Behind a motor's winding, one board joins twelve coils to three phases in star. Your job is its outline and drilling; the copper is laid out afterwards.

Positions are from the shaft's axis, with angles seen from the rear. The coils sit at 15°, 45° and so on, every 30°. Each sends up two wire ends, 0.7 mm thick, at radius 26, 5.5° to each side of its middle. The phase cores, up to 1.1 mm bare, leave at the top, near 90°. Two thermistor leads of 0.9 mm must pass through near 150°, radius 25.

The board rests on a plastic wall, 67 to 69 mm across, whose three lugs stand 2 mm up at radius 33.5 to 34.4. They are 3 mm wide, at 0°, 120° and 210°. The housing leaves 70.5 mm; the shaft is 18 mm.

4 A rated, 12 A peak, near 140 °C. Yearly: 6,000.

High-Tg FR4, 1.6 mm thick, suits the heat and carries copper on both sides. The disc is 69 mm across, so it rests on the whole wall and clears the housing. Its 34 mm hole leaves 8 mm round the shaft.

Three notches, 3.8 mm wide, drop over the lugs with 0.4 mm at each side. The lugs' uneven spacing lets the board on in one position only, and not upside down, so a coil cannot meet the wrong pad.

The 24 coil holes are 0.9 mm, for 0.7 mm wire. The phase holes are 1.2 mm, on the same circle at 57.5°, 87.5° and 117.5°: beside the top, where the cores leave, and between the coils' own holes. One 2.4 mm hole at 150° passes both thermistor leads side by side, midway between two coils' pads.

CAD program (CadQuery, mm):

```python
"""Connection board. Joins the four coils of each phase in parallel, and the phases in star."""

import math
import cadquery as cq

SLOTS = 12
HALF_PITCH = 180 / SLOTS
TOOTH_ANGLES = [HALF_PITCH * (2 * k + 1) for k in range(SLOTS)]
SLOT_ANGLES = [HALF_PITCH * 2 * k for k in range(SLOTS)]
LUG_ANGLES = (0, 120, 210)
PTC_TEETH = (4, 5, 6)
BOARD_OD, BOARD_BORE, BOARD_THICK = 69, 34, 1.6
PAD_R, COIL_PAD_ANGLE, LEAD_PAD_ANGLE = 26, 5.5, 12.5  # degrees from a tooth's middle
COIL_HOLE, LEAD_HOLE = 0.9, 1.2
PTC_HOLE, PTC_HOLE_R, PTC_HOLE_ANGLE = 2.4, 25, SLOT_ANGLES[PTC_TEETH[1]]  # midway between two coils' pads
BOARD_NOTCH, BOARD_NOTCH_FLOOR, BOARD_NOTCH_R = 3.8, 33.1, 0.5
LEAD_TEETH = {"U": 3, "V": 1, "W": 2}  # the tooth beside which each phase lead is soldered


def polar(radius, degrees):
    return radius * math.cos(math.radians(degrees)), radius * math.sin(math.radians(degrees))


def on_circle(diameter, angles):
    return [polar(diameter / 2, a) for a in angles]


LEAD_PADS = {phase: polar(PAD_R, TOOTH_ANGLES[tooth] + LEAD_PAD_ANGLE) for phase, tooth in LEAD_TEETH.items()}

notch = (
    cq.Workplane("XY")
    .box(BOARD_OD - BOARD_NOTCH_FLOOR, BOARD_NOTCH, BOARD_THICK, centered=(False, True, False))
    .translate((BOARD_NOTCH_FLOOR, 0, 0))
    .faces("<X")
    .edges("|Z")
    .fillet(BOARD_NOTCH_R)
)

board = cq.Workplane("XY").circle(BOARD_OD / 2).circle(BOARD_BORE / 2).extrude(BOARD_THICK)
for angle in LUG_ANGLES:
    board = board.cut(notch.rotate((0, 0, 0), (0, 0, 1), angle))

board = (
    board.faces(">Z")
    .workplane(origin=(0, 0, 0))
    .pushPoints(on_circle(2 * PAD_R, [a + side * COIL_PAD_ANGLE for a in TOOTH_ANGLES for side in (-1, 1)]))
    .hole(COIL_HOLE)
    .pushPoints(list(LEAD_PADS.values()))
    .hole(LEAD_HOLE)
    .pushPoints([polar(PTC_HOLE_R, PTC_HOLE_ANGLE)])
    .hole(PTC_HOLE)
)

result = board
```
